- Job: seal the joint between a servo motor's brake housing and its encoder cover to IP55.
- Joint, about the shaft's axis with y up: both castings are 60 x 60 mm, with flats 40 mm wide and a groove of 4.75 mm radius along each corner.
- The cover's wall is 2 mm thick, with a boss at each of its M3 screws: (16, 26), (-26, 16), (-16, -26), (26, -16).
- Tie-bolt heads lie sunk in holes of 6.2 mm at (-16, 26), (26, 16), (16, -26), (-26, -16); these holes should be covered.
- The encoder, 49 mm across, is already in place when the gasket goes on over it.
- With the screws tight, the castings stand 0.8 mm apart.
- Up to about 105 °C, some oil mist.
- 20,000 a year.

A flat joint with oil about suits nitrile sheet, cut on a steel-rule die. The tool is cheap, and a flat ring needs nothing more.

The sheet is 1 mm thick, so the 0.8 mm joint squeezes it by a fifth. The outline follows the castings, corner grooves included, and nothing stands proud where the mounting screws' key passes.

The bore is held from two sides. It must pass the 49 mm encoder, and it must stay inside the tie-bolt holes, whose nearest edge lies 27.4 mm from the axis. At 53 mm it gives 2 mm of room round the encoder, and 0.9 mm of rubber inside each bolt hole. On the flats, 3.5 mm of width remains under the cover's 2 mm wall. The seal is narrower at the four bolt holes. Each reaches 26 + 3.1 = 29.1 mm out toward the edge at 30 mm, so the wall presses rubber on metal over only 0.9 mm there, and the rubber on the hole's inner side lies clear of the wall and is not squeezed. These are the joint's weakest places, and the IP55 water jet must be aimed at them in the test.

Four 3.4 mm holes let the M3 screws through. About 105 °C is near the limit of ordinary nitrile, so the grade needs an ageing test.

CAD program (OpenSCAD, mm):

```openscad
// Cover gasket.

$fn = 192;

SIZE = 60;
FLAT = 40;
EDGE_R = 2;
GROOVE_R = 4.75;  // a groove along each corner lets an M5 cap screw reach the flange
GASKET = 1;
EAR_X = 16;  // tie bolts and cover screws stand in two opposed pinwheels
EAR_Y = 26;
COVER_SCREWS = [[EAR_X, EAR_Y], [-EAR_Y, EAR_X], [-EAR_X, -EAR_Y], [EAR_Y, -EAR_X]];
CLEAR = 3.4;  // M3
GASKET_BORE = 53;

eps = 0.01;

// The square body with a groove along each corner.
module body_section() {
    offset(r = EDGE_R) offset(delta = -EDGE_R)
        offset(r = -GROOVE_R) offset(delta = GROOVE_R)
            union() {
                square([SIZE, FLAT], center = true);
                square([FLAT, SIZE], center = true);
            }
}

difference() {
    linear_extrude(GASKET) body_section();
    translate([0, 0, -eps])
        cylinder(d = GASKET_BORE, h = GASKET + 2 * eps);
    for (p = COVER_SCREWS)
        translate([p[0], p[1], -eps])
            cylinder(d = CLEAR, h = GASKET + 2 * eps);
}
```
